A block of buoyancy foam, 680 long, 900 wide and 170 high, rides just above the deck of a submersible and needs a cover. It is bonded to the underside of the cover's top, and hangs clear of the deck. A second block and its lid are bonded on top; the two blocks weigh 62 kg.

From the middle of the cover's place on the flat deck:
- there is room for 460 aft, 600 forward and 800 to each side;
- the deck has 3.8 mm pilot holes for 4.8 mm tapping screws at 243 fore and aft, 495 to each side;
- four upright M8 rods pass at 210 aft and 140 forward, 200 to each side. They hold both blocks down against 1.2 kN of lift.

The cover floods on every dive, and at most a litre of air may stay trapped in it. Sun and sea water. One a year.

The rods take the foam's lift, so the cover shields and locates the block, and out of the water bears the weight of both. Those 62 kg, spread round the block's edge, are 0.2 N/mm on a lever of 15, and bend the top at under 1 MPa. An upturned tub in ASA, vacuum formed with a 4.76 wall, does that with one cheap tool and stands the sun.

It is 730 × 960 at the foot and 185 high. Each wall leans in by 10, about 3 degrees, to leave the tool. At the top the inside is still some 700 × 930, so the foam goes in with about 10 to spare at each end. Outer edges have a radius of 16.

A flange of 30 round the foot takes four screws in holes of 5.5. The rods pass through holes of 11 in the top.

The aft wall has four holes of 16, two low and two near the top. Water enters by the lower pair while air leaves by the upper; about half a litre stays above them, round the foam. This needs the foam bonded up against the top, 10 above the deck: if it stood on the deck, nearly 7 litres would stay over it.

CAD program (CadQuery, mm):

```python
"""Deck house."""

import math
import cadquery as cq

PLATE_5 = 4.76
CLEAR = {3: 3.4, 4: 4.5, 4.8: 5.5, 6: 6.6, 8: 9, 10: 11, 12: 13.5, 16: 17.5}
AIR_HOLE = 16
STARBOARD, PORT = SIDES = (-1, 1)
MOULD_T = PLATE_5
BEARER_Y = 200
TIE_X = (3480, 3830)
HOUSE_X = 3690
HOUSE = (730, 960, 185)
RAKE = 10
MOULD_FLANGE = 30
MOULD_R = 16

TIES = [(x, side * BEARER_Y) for x in TIE_X for side in SIDES]


def flange_screws(size):
    return [(way * size[0] / 3, side * (size[1] + MOULD_FLANGE) / 2) for way in (-1, 1) for side in SIDES]


def tub_form(size, rake, depth, radius=MOULD_R):
    """An upturned tub on z = 0, whose walls lean in by their rake, with a flange about its foot."""
    length, width, height = size
    inset = depth * math.hypot(1, rake / height)
    top = MOULD_T - depth
    tub = (
        cq.Workplane("XY")
        .rect(length - 2 * inset, width - 2 * inset)
        .extrude(height - depth, taper=math.degrees(math.atan(rake / height)))
        .edges("not <Z")
        .fillet(radius - depth)
    )
    brim = (
        cq.Workplane("XY", origin=(0, 0, -depth))
        .rect(length + 2 * MOULD_FLANGE, width + 2 * MOULD_FLANGE)
        .extrude(MOULD_T)
    )
    foot = cq.selectors.BoxSelector(
        (-length / 2 - 10, -width / 2 - 10, top - 0.5),
        (length / 2 + 10, width / 2 + 10, top + 0.5),
        boundingbox=True,
    )
    return brim.union(tub).edges(foot).fillet(6 + depth)


def flanged_tub(size, rake):
    """Its air leaves by the upper holes in one end wall, as the sea comes in by the lower."""
    length, width, height = size
    screws = cq.Workplane("XY").pushPoints(flange_screws(size)).circle(CLEAR[4.8] / 2).extrude(MOULD_T)
    aft_wall = cq.Plane(origin=(-length / 2, 0, 0), xDir=(0, -1, 0), normal=(-1, 0, rake / height))
    slope = math.hypot(1, rake / height)
    air = (
        cq.Workplane(aft_wall)
        .pushPoints([(side * width / 3, z * slope) for side in SIDES for z in (30, height - MOULD_R - 10)])
        .circle(AIR_HOLE / 2)
        .extrude(MOULD_T + 1, both=True)
    )
    return tub_form(size, rake, 0).cut(tub_form(size, rake, MOULD_T)).cut(screws).cut(air)


ties = (
    cq.Workplane("XY", origin=(0, 0, HOUSE[2]))
    .pushPoints([(x - HOUSE_X, y) for x, y in TIES])
    .circle(CLEAR[10] / 2)
    .extrude(-MOULD_T)
)

result = flanged_tub(HOUSE, RAKE).cut(ties)
```
